A ball bearing's outer ring, 52 mm across, must be held against 300 N of gear thrust, and the gear's grease kept out of the motor behind it. One part should do both; we need 2,000 a year.

Take the ring's exposed face as z = 0, with z running toward the gear. Only the ring outside 48 mm diameter may be touched. Round it the bearing's carrier has a 56 mm bore from z = -0.3 up, then a flat floor at z = 2.6 inside a 69.4 mm recess. The floor holds four M2.5 threads, 4.6 mm deep and open to the motor behind, on a 62 mm circle. The gear's end plane is z = 5 and nothing rigid may pass it. The shaft is 42 mm across at the seal and turns at 2500 rpm. The seal is a standard 42 × 52 × 4 mm.

The cover is a stepped ring turned from 6061 bar. Its 55.96 mm pilot drops into the carrier's bore and centres the seal on the shaft.

At the bottom of the pilot an inward rib, 1 mm thick, works on both sides. One face presses on the outer 1.6 mm of the bearing ring, and the other is the stop for the seal in its 52 mm pocket.

The rim is 69 mm across and 2.2 mm thick. When the rib touches the bearing, 0.1 mm of air remains under the rim, so the screws clamp the ring alone. At 0.25 N m each M2.5 screw pulls about 0.25 / (0.2 × 0.0025) = 500 N. Four give 2000 N against the 300 N of thrust.

The screw heads are countersunk, because only 0.1 mm is left between the rim and the gear's plane.

The lip seal stops grease only along the shaft. Grease could still creep through the air under the rim to the bearing, and past the screws to the motor. So the rim and the screw heads are laid in sealant, which must be kept off the bearing.

The part in build123d (millimetres):

```python
"""Large bearing cover. Clamps the front bearing's outer ring, which takes the gear's thrust both ways, and holds the lip seal.

Here z starts at the joint's output end and runs from the gear toward the bearing, against the brief's z: the ring's exposed face is at z = 60, the gear's end plane at z = 55.
"""

import math
from dataclasses import dataclass
from build123d import *

GAP = 1  # between the two links at a turning seam
FIT = 0.02
SEAM_FIT = 0.05  # off the radius of a seam's spigot, which the screws' cones centre
DRAW = 0.1  # a seam screw's thread lies this much nearer the collar's end than its countersink, so it draws the spigot home
LEAD = 0.5  # lead-in chamfer
BOARD = 1.6
SEAL_WIDTH = 4
SEAL_RIB = 1
PILOT = 2
LIP, LIP_HEIGHT = 1, 1.6  # of the front flange, behind its bearing's outer ring
COVER, COVER_GAP, COVER_SCREW = 2.2, 0.1, (2.5, 6, 4)  # the cover that clamps that ring: its rim, the air on each side of this; thread, length, count
SINK = 1.5  # depth of the pilots that centre the brake on the rear flange and the encoder reader on the brake
RING = 4
READER = 11
READER_WALL = 1.5
READ_GAP = 0.5
TUBE_STOP = 1.5
HEAT_PLATE, HEAT_GAP = 3.04, 3  # under the large and medium boards
CLEAR = {2: 2.4, 2.5: 2.9, 3: 3.4, 4: 4.5, 5: 5.5, 6: 6.6, 8: 9}
CONE_HEAD, CONE_EDGE = {2.5: 4.7, 3: 5.6, 4: 7.5, 5: 9.2}, 0.2  # DIN 965


@dataclass(frozen=True)
class Seam:
    """A collar with a socket, the spigot that goes into it, and the band over their countersunk radial screws."""

    name: str
    r: float
    band: float
    seat: float  # radius under the band
    bore: float  # socket radius
    depth: float
    floor: float  # thickness of the socket's floor
    ring: float  # inner radius of the spigot
    screw: tuple  # thread, length, count
    dowel: tuple  # diameter, length
    cord: float  # of the O-ring that the spigot's chamfer presses into the socket's corner

    crush = property(lambda s: 1.4 * s.cord - SEAM_FIT)
    seal_bore = property(lambda s: s.bore - s.cord)
    screw_z = property(lambda s: DRAW - s.band / 2)
    head_r = property(lambda s: s.seat - 0.05)
    countersink = property(lambda s: CONE_HEAD[s.screw[0]] + 2 * (s.seat - s.head_r + CONE_EDGE) + DRAW)
    dowel_r = property(lambda s: (s.bore + s.ring) / 2 - 0.3)
    dowel_in = property(lambda s: s.dowel[1] - s.floor + 1)
    angles = property(lambda s: [(k + 0.5) * 360 / s.screw[2] for k in range(s.screw[2])])


LARGE_SEAM = Seam("Large", 75.5, 11, 74.8, 65, 12, 6, 55, (5, 20, 16), (5, 12), 1.5)


@dataclass(frozen=True)
class Tee:
    """The outside of a T housing. z runs from its output end to its crown, x out through its neck."""

    mouth: Seam
    collar: Seam  # at the end of the neck
    neck_z: float
    neck_x: float
    top: float
    belly: float  # largest radius of the barrel
    crown: float  # radius at the crown's edge
    rise: float  # of the crown above its edge
    blend: tuple  # where the neck runs out on the barrel, along z
    plate: float  # half width of the rounded square in the crown
    dish: float  # its depth
    wall: float


@dataclass(frozen=True)
class Joint(Tee):
    """One size of joint. Sizes in pairs and triples are named in the comments of the large one."""

    name: str
    slant: float
    cut: float  # height of the slanted rim on the axis
    cap_wall: float
    size: int
    rating: tuple
    cord: float
    groove: tuple
    gear_r: float
    gear_end: float
    cross: tuple
    cup: tuple
    spline: float
    wave: tuple
    gear_screw: tuple
    cup_screw: tuple
    output_screw: tuple
    wave_screw: tuple
    tube: tuple
    flange: tuple
    web: float
    shaft: tuple
    seal_r: float
    front: tuple
    rear: tuple
    tail: tuple
    stator: tuple
    sleeve_r: float
    post_r: float
    rear_screw: tuple
    lead: tuple
    brake: tuple
    brake_screw: tuple
    reader: tuple
    ring_rooms: tuple
    spacers: tuple
    board: tuple
    cooled: bool
    cap_screw_r: float
    plugs: tuple
    plug_x: float
    overhang: float = 0  # of the magnets past the rotor's hub, round the rear bearing's seat

    # Stations along z, from the output end inward.
    output_end = property(lambda j: -GAP - j.mouth.depth)
    output_face = property(lambda j: -j.cross[2])
    cup_start = property(lambda j: j.output_face + j.cross[1])
    seal_end = property(lambda j: 0.5 + j.cross[3])
    cup_end = property(lambda j: j.gear_end - 0.8)
    wave_start = property(lambda j: j.cup_end - j.wave[1])
    shaft_start = property(lambda j: j.wave_start + j.wave[2])
    shoulder = property(lambda j: j.gear_end + j.flange[0])
    web_end = property(lambda j: j.shoulder + j.web)
    front_start = property(lambda j: j.gear_end + SEAL_WIDTH + SEAL_RIB)
    front_end = property(lambda j: j.front_start + j.front[3])
    hub_end = property(lambda j: j.front_end + LIP)
    cover_start = property(lambda j: j.gear_end + COVER_GAP)
    cover_pilot = property(lambda j: j.seal_r + 2)
    cover_screw_r = property(lambda j: j.cover_pilot + 3)
    cover_r = property(lambda j: j.cover_screw_r + 3.5)
    stack_start = property(lambda j: max(j.hub_end + 0.5, j.shoulder + j.stator[3] + 2))
    stack_end = property(lambda j: j.stack_start + j.stator[2])
    winding_end = property(lambda j: j.stack_end + j.stator[4])
    sleeve_end = property(lambda j: j.winding_end + 1 + PILOT)
    sleeve_bore = property(lambda j: j.stator[0] - 1.5)
    pilot_bore = property(lambda j: min(j.sleeve_bore, j.post_r - 2.5))  # the rear flange's pilot lies inside the standoffs' threads
    rear_hub = property(lambda j: j.rear[2] + 3)
    rear_start = property(lambda j: j.stack_end - j.overhang + 2)
    rear_end = property(lambda j: j.rear_start + j.rear[3])
    flange_end = property(lambda j: j.sleeve_end + j.flange[1])
    brake_start = property(lambda j: j.flange_end - SINK)
    brake_end = property(lambda j: j.brake_start + j.brake[1])
    ring_starts = property(lambda j: [j.brake_end + READER - READER_WALL - k * (RING + READ_GAP) for k in (2, 1)])
    shaft_end = property(lambda j: j.ring_starts[0] + RING)
    tail_start = property(lambda j: j.ring_starts[1] + RING + 1.3)
    tube_start = property(lambda j: j.output_end + TUBE_STOP)
    tube_end = property(lambda j: j.tail_start + j.tail[3])
    heat_z = property(lambda j: j.flange_end + j.spacers[0])
    board_z = property(lambda j: j.heat_z + j.cooled * (HEAT_PLATE + HEAT_GAP))
    bracket_z = property(lambda j: j.board_z + BOARD + j.spacers[1])
    gear_head_z = property(lambda j: j.shoulder + round(1.8 * j.gear_screw[0]) - j.gear_screw[1])
    brake_head_z = property(lambda j: j.sleeve_end - 1 + j.brake_screw[1])
    shaft_bore = property(lambda j: j.tube[0] + 0.5)
    tail_r = property(lambda j: j.rear[1] - 0.2)
    rotor_seat = property(lambda j: j.front[1] - 0.5)
    groove_z = property(lambda j: j.gear_head_z + 5)
    tube_bore = property(lambda j: j.tube[0] - j.tube[1])
    drop_r = property(lambda j: j.board[1] + 2.5)  # where leads pass the board's edge
    neck_drop = property(lambda j: j.drop_r + 1)  # and the harness
    neck_tie_r = property(lambda j: max(j.neck_drop, j.flange[2] + 3))  # where it passes the rear flange
    phase_r = property(lambda j: j.drop_r + 2.5)


LARGE = Joint(
    LARGE_SEAM, LARGE_SEAM, neck_z=83.5, neck_x=103, top=190.5, belly=79, crown=69, rise=4, blend=(1.5, 173), plate=46.5, dish=4, wall=5,
    name="Large", slant=26, cut=141.5,
    cap_wall=2.5,
    size=32, rating=(281, 433, 150),  # gear size; rated and peak N m, degrees a second
    cord=2.5, groove=(66, 3.2),  # the still O-ring round the output bearing; radius and width of its groove
    gear_r=68, gear_end=55,
    cross=(48, 15, 2, 4),  # crossed roller bearing: radius and width of its inner ring, how far that stands out, width of its lip seal
    cup=(41, 30, 9, 17),  # flexspline, 41 long: radius; radius, thickness and bore of its boss
    spline=16,  # width of the circular spline
    wave=(31, 12, 6),  # wave generator: cam radius, width, thickness of its web
    gear_screw=(6, 55, 12, 61.5), cup_screw=(8, 20, 10, 23.5), output_screw=(6, 16, 12, 37), wave_screw=(4, 10, 4, 24),  # thread, length, count, radius
    tube=(10, 1),  # cable tube: radius, wall
    flange=(6, 6, 58),  # thickness of front and rear flange, radius of the rear one
    web=13,
    shaft=(11.5, 28, 21, 1.5),  # radii of the wave generator's bore, flange and seal seat; depth of the flats
    seal_r=26,
    front=("6808", 20, 26, 7), rear=("6807", 17.5, 23.5, 7), tail=("6704", 10, 13.5, 4),  # ball bearings: type, radii, width
    stator=(50, 32, 30, 8, 8),  # outer and inner radius, stack, end windings in front and behind
    sleeve_r=57.5, post_r=53.7, rear_screw=(4, 14, 53.7),  # thread, length, radius
    lead=(41, 10, 2.6),  # motor leads: radius, their hole, wire
    brake=(44, 22, 32), brake_screw=(4, 25, 38),  # radius, length, radius of the disc; thread, length, radius
    reader=(31, 28), ring_rooms=(25, 19),  # encoder: outer radius, radius of its screws; radii of its rooms for the motor's ring and the output's
    spacers=(34, 15), cooled=True,  # under and over the board; it has a heat plate
    board=(62, 58, 28.5),  # radius, its flat; length of its slot, which a harness plug passes
    cap_screw_r=34, plugs=("Trunk", "Trunk", "Heavy motor"),  # at the tube, at the neck, for the motor
    plug_x=18,  # from the axis to the back of the plug at the tube
)
UP = (0, 0, 1)


def polar(r, angle, z=0):
    return Vector(r * math.cos(math.radians(angle)), r * math.sin(math.radians(angle)), z)


def circle_of(count, first=0):
    return [first + k * 360 / count for k in range(count)]


def chamfered(points):
    """A profile of (r, z) corners; a third number chamfers that corner."""
    corners = []
    for before, point, after in zip(points[-1:] + points[:-1], points, points[1:] + points[:1]):
        if len(point) == 2:
            corners.append(point)
        else:
            for other in (before, after):
                share = point[2] / math.dist(point[:2], other[:2])
                corners.append((point[0] + (other[0] - point[0]) * share, point[1] + (other[1] - point[1]) * share))
    return corners


def turn(points, mode=Mode.ADD, at=Location()):
    """Revolves a profile of (r, z) corners about the z axis of `at`."""
    with BuildSketch(Plane(at * Plane.XZ.location), mode=Mode.PRIVATE) as profile:
        with BuildLine():
            Polyline(*chamfered(points), close=True)
        make_face()
    return revolve(profile.sketch, Plane(at).location.z_axis, mode=mode)


def hole(at, along, d, depth, **words):
    return {"at": Vector(at), "along": Vector(along), "d": d, "depth": depth, **words}


def drill(holes):
    """Cuts holes: threads plain at their major diameter, blind ones with the drill's point."""
    tools = []
    for h in holes:
        plane, r = Plane(h["at"], z_dir=h["along"]), h.get("ream", h["d"]) / 2
        point = 0 if h.get("angle") == 180 else 0.6 * r
        steps = [(h["tap"] / 2, 0), (h["tap"] / 2, h["tap_depth"]), (r, h["tap_depth"])] if "tap" in h else [(r, 0)]
        if "countersink" in h:
            steps = [(h["countersink"] / 2, 0), (r, h["countersink"] / 2 - r)]
        outline = Wire.make_polygon([(x, 0, z) for x, z in [(0, 0), *steps, (r, h["depth"]), (0, h["depth"] + point)]])
        tools.append(Solid.revolve(Face(outline), 360, Axis.Z).moved(plane.location))
    for flat in (False, True):
        if some := [tool for tool, h in zip(tools, holes) if (h.get("angle") == 180) == flat]:
            add(some, mode=Mode.SUBTRACT)


COVER_SCREWS = circle_of(COVER_SCREW[2], 45)


def bearing_cover_profile(j):
    rib, pilot, rim, pocket = min(j.front[2], j.seal_r) - LIP_HEIGHT, j.cover_pilot - FIT, j.cover_start + COVER, j.gear_end + SEAL_WIDTH
    return [(j.seal_r, j.cover_start, LEAD), (j.cover_r, j.cover_start, 0.3), (j.cover_r, rim, 0.3), (pilot, rim), (pilot, j.front_start, 0.3), (rib, j.front_start), (rib, pocket), (j.seal_r, pocket)]


def bearing_cover_holes(j):
    d = COVER_SCREW[0]
    return [hole(polar(j.cover_screw_r, a, j.cover_start), UP, CLEAR[d], COVER + 1, countersink=CONE_HEAD[d] + 2 * CONE_EDGE) for a in COVER_SCREWS]


j = LARGE

with BuildPart() as cover:
    turn(bearing_cover_profile(j))
    drill(bearing_cover_holes(j))

result = cover.part
```
